- Ties the two legs on one side of a roller conveyor's height-adjustable upper frame.
- The legs are 50 × 50 mm tubes with 870 mm between their facing sides.
- Height available with the frame at its lowest: 100 mm, between the fixed lower legs and the conveyor's side channel. Sensor cables run just below that channel.
- A cross beam of 40 × 60 mm tube meets the inner side, its middle 35 mm from one leg. It carries the drive motor, whose chain pulls with up to 680 N.
- On one side of the conveyor, a bracket 100 mm wide stands on the outer face. An air cylinder pushes on it with 290 N, 235 mm above the stringer's middle.
- 120 a year, both sides the same.

The air cylinder matters most here, because it twists the member: 290 N × 235 mm = 68 N·m. A closed tube takes that easily. In a 40 × 60 × 2 mm box section the shear is 68,000 / (2 × 38 × 58 × 2), about 8 MPa. The motor's pull acts so close to a leg that it bends the tube very little.

The tube stands with its 60 mm side upright. That matches the cross beam's height and gives the cylinder's bracket a 60 mm face to be welded to. Of the 100 mm available, it leaves 10 mm above the fixed legs and 30 mm below the channel for the sensor cables.

S235 tube is sawn square at 870 mm, the whole distance between the legs, and welded between them with its ends against their sides, so its length sets how far apart they stand. There are no holes, so the same piece serves left and right. It is coated with the finished frame.

The part in FreeCAD (millimetres):

```python
"""Stringer."""

import FreeCAD as App
import Part
from FreeCAD import Vector

SLIDE = dict(w=50, h=50, wall=3, r=5)
STAND_L = 920
BRACE = dict(w=40, h=60, wall=2, r=3)
STRINGER_L = STAND_L - SLIDE["w"]


def rounded_bar(w, h, r, x0, x1):
    bar = Part.makeBox(x1 - x0, w, h, Vector(x0, -w / 2, -h / 2))
    long_edges = [e for e in bar.Edges if e.BoundBox.XLength > (x1 - x0) / 2]
    return bar.makeFillet(r, long_edges)


def tube(section, x0, x1):
    """A box section along X."""
    w, h, wall, r = section["w"], section["h"], section["wall"], section["r"]
    outer = rounded_bar(w, h, r, x0, x1)
    inner = rounded_bar(w - 2 * wall, h - 2 * wall, r - wall, x0, x1)
    return outer.cut(inner)


def make_stringer():
    return tube(BRACE, 0, STRINGER_L)


result = make_stringer()
Part.show(result)
```
